- The visible skin of a robot's turning head, under a clear dome. Needed once a year.
- Datum: centre of the head's sphere, at foot level; front is -y, z up.
- Inner fittings reach out to radius 312.8, the mouth strip's top edge at z 19 to 313.4; a carrier disc of radius 313 lies at z 2 to 5.
- Eyes: tubes with axes along y at x ±146, z 102, bore 159.
- Nose: a camera hood, 45 × 65 inside, centred at x 0, z 119.
- Mouth: a strip with slits at z 12, about 140 wide.
- Support: two posts at x ±110, y 8, tops at z 213.8, with M5 studs.
- On top: a cap's post, 56 diameter, with M5 screws at x ±18, and a lead through a 12 mm grommet on the axis.
- The dome leaves radius 348 free straight above.
- It lifts off upward for service. It carries only the cap.

This is a round shell with a flat top, needed once, so it is spun from soft 1050 aluminium over one former. At 1.2 mm it weighs about 1.9 kg before the openings are cut, which keeps the turning mass low.

The outer radius is 315. That puts the inside at 313.8, 1 mm clear of the eye tubes and the nose hood. The carrier disc has 0.8, and the mouth strip's top edge only 0.4. The top is flat at z 215 and rests on the posts. Its edge is rounded by 6.

The face is routed with the shell standing on its rim. The lower halves of the 160 mm eye openings are cut from the front. Their upper edges and the 42 × 58 nose slot are cut upright from above. A disc cutter follows the rim for the mouth, 8 high.

The crown has a 12 mm hole for the grommet and four of 5.5 for studs and cap screws.

The model, in CadQuery:

```python
"""Head shell."""

import math
import cadquery as cq

HEAD_R = 315
HEAD_H = 215
HEAD_WALL = 1.2
HEAD_CORNER = 6
EYE_X = 146
EYE_Z = 102
EYE_D = 160
NOSE_W = 42
NOSE_H = 58
NOSE_Z = 119
NOSE_ARCS = (55, 35, 6)
MOUTH_W = 140
MOUTH_H = 8
MOUTH_Z = 12
MOUTH_CUTTER = 50
CAP_POST_BOLTS = [(-18, 0), (18, 0)]
GROMMET_HOLE = 12
LUG_AT = [(-110, 8), (110, 8)]
SIDES = (-1, 1)                                    # right, left
CLEAR = {3: 3.4, 3.5: 3.8, 4: 4.5, 5: 5.5, 6: 6.6, 8: 9, 10: 11}


def polar(r, angles, centre=(0, 0)):
    return [(centre[0] + r * math.cos(math.radians(a)), centre[1] + r * math.sin(math.radians(a))) for a in angles]


def sphere_zone(r, height, corner):
    """A hemisphere with its top cut flat at height, and the edge rounded."""
    angle = math.degrees(math.asin((height - corner) / (r - corner)))
    flat_r = math.sqrt((r - corner) ** 2 - (height - corner) ** 2)
    return (
        cq.Workplane("XZ")
        .lineTo(r, 0)
        .threePointArc(*polar(r, (angle / 2, angle)))
        .tangentArcPoint((flat_r, height), relative=False)
        .lineTo(0, height)
        .close()
        .revolve(360, (0, 0, 0), (0, 1, 0))
    )


def nose_cutter():
    """The nose's slot as it lies on the sphere, seen from above, cut upright."""
    lower, upper, corner = NOSE_ARCS
    front_y, back_y = -math.sqrt(HEAD_R ** 2 - (NOSE_Z - NOSE_H / 2) ** 2), -math.sqrt((HEAD_R - HEAD_WALL) ** 2 - (NOSE_Z + NOSE_H / 2) ** 2)
    x = NOSE_W / 2
    front_side = front_y + lower - math.sqrt(lower ** 2 - x ** 2)
    back_side = back_y - upper + math.sqrt(upper ** 2 - x ** 2)
    return (
        cq.Workplane("XY")
        .moveTo(-x, front_side)
        .threePointArc((0, front_y), (x, front_side))
        .lineTo(x, back_side)
        .threePointArc((0, back_y), (-x, back_side))
        .close()
        .extrude(HEAD_H)
        .edges("|Z")
        .fillet(corner)
    )


def round_eye(side, r, angles):
    """Points in the middle of the shell's wall, on a circle about an eye's axis."""
    return [(x, -math.sqrt((HEAD_R - HEAD_WALL / 2) ** 2 - x ** 2 - z ** 2), z) for x, z in polar(r, angles, (side * EYE_X, EYE_Z))]


def brow_arcs(side):
    """The upper half of an eye's opening as it lies on the sphere, seen from above: three points of each arc."""
    rim = [(x, y) for x, y, _ in round_eye(side, EYE_D / 2, range(-10, 191, 10))]
    return [rim[k:k + 3] for k in range(0, len(rim) - 1, 2)]


def eye_cutter(side):
    """The lower half of an eye's opening, cut from the front."""
    x = side * EYE_X
    return (
        cq.Workplane("XZ")
        .moveTo(x - EYE_D / 2, EYE_Z)
        .threePointArc((x, EYE_Z - EYE_D / 2), (x + EYE_D / 2, EYE_Z))
        .close()
        .extrude(HEAD_R)
    )


def brow_cutter(side):
    """The upper half of an eye's opening, cut upright."""
    arcs = brow_arcs(side)
    first, last = arcs[0][0], arcs[-1][-1]
    brow = cq.Workplane("XY", origin=(0, 0, EYE_Z)).moveTo(*first)
    for _, middle, end in arcs:
        brow = brow.threePointArc(middle, end)
    return brow.lineTo(last[0], -HEAD_R).lineTo(first[0], -HEAD_R).close().extrude(HEAD_H)


def mouth_path():
    """Radius of the slot cutter's path, and the angle to each side at which it stops."""
    r = HEAD_R - HEAD_WALL - 8 + MOUTH_CUTTER / 2
    return r, math.degrees((MOUTH_W / 2 - 18) / HEAD_R)


def mouth_cutter():
    """The curved slot with round ends that the mouth's cutter sweeps."""
    r, angle = mouth_path()
    outer = polar(r + MOUTH_CUTTER / 2, (270 - angle, 270, 270 + angle))
    inner = polar(r - MOUTH_CUTTER / 2, (270 + angle, 270, 270 - angle))
    return (
        cq.Workplane("XY", origin=(0, 0, MOUTH_Z))
        .moveTo(*outer[0])
        .threePointArc(outer[1], outer[2])
        .tangentArcPoint(inner[0], relative=False)
        .threePointArc(inner[1], inner[2])
        .tangentArcPoint(outer[0], relative=False)
        .close()
        .extrude(MOUTH_H / 2, both=True)
    )


head = sphere_zone(HEAD_R, HEAD_H, HEAD_CORNER).cut(
    sphere_zone(HEAD_R - HEAD_WALL, HEAD_H - HEAD_WALL, HEAD_CORNER - HEAD_WALL)
)
for side in SIDES:
    head = head.cut(eye_cutter(side))
    head = head.cut(brow_cutter(side))             # the eyes' upper edges are cut upright
head = head.cut(nose_cutter()).cut(mouth_cutter())

result = (
    head.faces(">Z")
    .workplane(origin=(0, 0, HEAD_H))
    .pushPoints([(0, 0)])
    .hole(GROMMET_HOLE, 5)
    .pushPoints(CAP_POST_BOLTS + LUG_AT)
    .hole(CLEAR[5], 5)
)
```
